- Turns the lower roller of a table fluting machine by hand.
- Datum: roller axis, at the inner end of the crank's seat; x outward.
- Seat: 22.95 mm journal from x = 0 to 18; the frame's face is at x = -1. A 16 mm heating rod slides out through the journal's open end.
- Drive: M6 thumb screw, radial, at x = 9. Its 4 mm dog point stands in a hole in the journal and carries the torque; the shoulder behind it seats on a flat 11 mm from the axis, and the shank is 10 mm long from there.
- Handle: spindle with a 7.9 mm tenon to be riveted and a 14 mm collar against the crank. The grip is 25 mm across, and its middle lies 41 mm beyond the crank.
- Below: table top 98 mm under the axis; the grip must pass at least 15 mm above it. A clamp arm stands 24 mm above the table at x = 36, 17 mm at x = 43 and less further out.
- Load: 200 N at the grip. 3,000 a year.

The table fixes the radius. At 67 mm, the grip passes 98 - 67 - 12.5 = 18.5 mm above it.

The clamp arm fixes the shape. A straight crank would strike it, so the arm bends outward in an S and carries the eye at x = 42 to 51. The 21 mm eye comes down to 20.5 mm above the table and passes the clamp by about 3 mm.

It is sand cast in grey iron, which takes the S at no extra cost. The arm is an oval, about 10 × 17 mm at the hub and 7.6 × 14 mm at the eye. A pull along the arm gives 200 × 45 / 79 = 114 MPa at the thin end, against 200 or more for the iron.

The hub is 30 mm across and bored 23 mm right through, so the rod can leave. A boss 19 mm from the axis gives the M6 screw 7.5 mm of thread and keeps clear of its head. The crank is tumbled, machined and japanned.

The model, in FreeCAD:

```python
"""Crank."""

import FreeCAD as App
import Part
from FreeCAD import Vector
from math import cos, radians, sin, tan

DRAFT = 1.5
STOCK = 1.5
JOURNAL_D = 23
CRANK_R = 67
CRANK_LEAN = 15
HUB_D, HUB_L, EYE_D, EYE_X, EYE_T = 30, 18, 21, 51, 8
SET_X = 9
SET_BOSS = 19
THUMB_D = 6
TENON_D = 8
PEEN_SEAT = 12
X = Vector(1, 0, 0)
# the crank's screw stands so much past square to its arm
SET_WAY = Vector(0, -cos(radians(CRANK_LEAN)), -sin(radians(CRANK_LEAN)))


def rounded_wire(points, corners, radius):
    """A wire along the points, with an arc at each of the numbered corners."""
    edges = []
    start = points[0]
    for i in range(1, len(points)):
        corner = points[i]
        if i not in corners:
            edges.append(Part.LineSegment(start, corner).toShape())
            start = corner
            continue
        back = (points[i - 1] - corner).normalize()
        ahead = (points[i + 1] - corner).normalize()
        inward = (back + ahead).normalize()
        half = back.getAngle(ahead) / 2
        first = corner + back * (radius / tan(half))
        middle = corner + inward * (radius / sin(half) - radius)
        last = corner + ahead * (radius / tan(half))
        edges.append(Part.LineSegment(start, first).toShape())
        edges.append(Part.Arc(first, middle, last).toShape())
        start = last
    return Part.Wire(edges)


def barrel(z, start, end, d, edge=0.8):
    """A round boss that lies in the parting plane; its ends are slightly domed, for draft."""
    dome = d / 2 * tan(radians(2 * DRAFT))
    outline = [
        (0, start), (1, start), (d / 2, start + dome),
        (d / 2, end - dome), (1, end), (0, end), (0, start),
    ]
    half = rounded_wire([Vector(x, 0, z + r) for r, x in outline], (2, 3), edge)
    return Part.Face(half).revolve(Vector(0, 0, z), X, 360)


def drill(at, along, d, depth):
    """A hole with its drill point, as a piece to cut away."""
    point = Part.makeCone(d / 2, 0, 0.3 * d, at + along * depth, along)
    return Part.makeCylinder(d / 2, depth, at, along).fuse(point)


def ellipse(center, rx, ry):
    """A level ellipse, longer in y than in x."""
    curve = Part.Ellipse(center + Vector(0, ry, 0), center - Vector(rx, 0, 0), center)
    return Part.Wire([curve.toShape()])


def fillet_within(shape, box, radius):
    """Round the edges that lie wholly in the box."""
    return shape.makeFillet(radius, [e for e in shape.Edges if box.isInside(e.BoundBox)])


def crank_casting():
    root, middle = HUB_L - 7.2, EYE_X - EYE_T / 2
    path = rounded_wire(
        [
            Vector(root, 0, 10), Vector(root, 0, 24),
            Vector(middle, 0, 43), Vector(middle, 0, CRANK_R - 7),
        ],
        (1, 2),
        14,
    )
    arm = path.makePipeShell(
        [
            ellipse(Vector(root, 0, 10), 5, 8.5),
            ellipse(Vector(middle, 0, CRANK_R - 7), 3.8, 7),
        ],
        True,
        False,
    )
    # the seams where the arm enters the hub and the eye are rounded
    hub_seam = App.BoundBox(5, -9.5, 11, 16.5, 9.5, 15.3)
    eye_seam = App.BoundBox(
        middle - 5, -8, CRANK_R - 11.5, middle + 5, 8, CRANK_R - 7
    )
    casting = fillet_within(arm.fuse(barrel(0, 0, HUB_L + 0.5, HUB_D)), hub_seam, 2)
    eye = barrel(CRANK_R, EYE_X - EYE_T - STOCK, EYE_X + 2, EYE_D)
    casting = fillet_within(casting.fuse(eye), eye_seam, 2)
    boss = Part.makeCone(
        8.3, 6, SET_BOSS - JOURNAL_D / 2, X * SET_X + SET_WAY * (JOURNAL_D / 2), SET_WAY
    )
    return casting.fuse(boss)


eye_face = Vector(EYE_X, 0, CRANK_R)
eye_back = Vector(EYE_X - EYE_T, 0, CRANK_R)

result = (
    crank_casting()
    .cut(Part.makeCylinder(EYE_D, 5, eye_face, X))
    .cut(Part.makeCylinder(PEEN_SEAT / 2, 3, eye_back, X * -1))
    .cut(Part.makeCylinder(TENON_D / 2, EYE_T + 1, eye_back, X))
    .cut(drill(Vector(-1, 0, 0), X, JOURNAL_D, HUB_L + 3))
    .cut(drill(X * SET_X + SET_WAY * SET_BOSS, SET_WAY * -1, THUMB_D, 10))
)
Part.show(result)
```
